A hand-set damper in a gas cabinet's exhaust outlet needs a shaft to carry its disc, 144 mm in diameter and 1.5 mm thick with two 3.4 mm holes 80 mm apart, and to turn it by 90° with about 0.3 N m. Measured from the duct's axis, the duct's bore ends at 74.5 mm on each side, and two bushes with 8.2 mm bores reach from 74 to 84 mm; on the right a lever's hub with an 8.1 mm bore takes the shaft from 84 to 96 mm, with a 3 mm cross pin at 90 mm that must stand square to the disc so that the lever shows its position, and on the left a 0.5 mm wave washer and an M8 lock nut 9.2 mm high follow the bush. The shaft goes in from the right when duct and bushes are already welded, the disc follows from above, and the exhaust may carry traces of silane or ammonia; 200 are needed a year.

The bushes are already in place when the shaft is pushed through, so nothing on it may be thicker than their bore. It is therefore one 8 mm bar, 194 mm long, with the disc screwed on afterwards. Stainless 304 suits the exhaust air and needs no coating that would scrape off in the bushes. Turning, an M8 thread for the lock nut, a milled flat and a few holes finish it.

The torque does not set the diameter: 0.3 N m twists an 8 mm bar with only 3 MPa.

The flat for the disc lies 2.5 mm off the axis, which leaves 6.5 mm of metal, more than two diameters of thread for the M3 screws. It is 145 mm long, 1 mm more than the disc, and stops 1.5 mm short of each bush, so the shaft runs there on its full round.

The 3 mm pin hole at 90 mm runs parallel to the screw holes, and so square to the disc. On the left the shaft ends at 98 mm, about 4 mm beyond the lock nut. Both ends are chamfered by 0.8 mm to enter bushes and hub.

The part in CadQuery (millimetres):

```python
"""Damper shaft."""

import cadquery as cq

CROSS_PIN = (3, 16)
COLLAR_D = 152
DAMPER_D = 144
DAMPER_SHAFT = 8
DAMPER_FLAT = 2.5
DAMPER_SCREWS = 80
BUSH_L = 8
HUB_GRIP = 12
DAMPER_SPAN = COLLAR_D / 2 + BUSH_L
DAMPER_END = -DAMPER_SPAN - 14

shaft = (
    cq.Workplane("XY", origin=(0, 0, DAMPER_END))
    .circle(DAMPER_SHAFT / 2)
    .extrude(DAMPER_SPAN + HUB_GRIP - DAMPER_END)
    .edges("%CIRCLE")
    .chamfer(0.8)
)

# flat for the blade
flat = (
    cq.Workplane("XZ")
    .workplane(offset=DAMPER_FLAT)
    .rect(DAMPER_SHAFT, DAMPER_D + 1)
    .extrude(DAMPER_SHAFT - DAMPER_FLAT)
)

screws = (
    cq.Workplane("XZ")
    .pushPoints([(0, -DAMPER_SCREWS / 2), (0, DAMPER_SCREWS / 2)])
    .circle(3 / 2)
    .extrude(DAMPER_SHAFT, both=True)
)

cross_pin = (
    cq.Workplane("XZ")
    .center(0, DAMPER_SPAN + HUB_GRIP / 2)
    .circle(CROSS_PIN[0] / 2)
    .extrude(DAMPER_SHAFT, both=True)
)

result = shaft.cut(flat).cut(screws).cut(cross_pin)
```
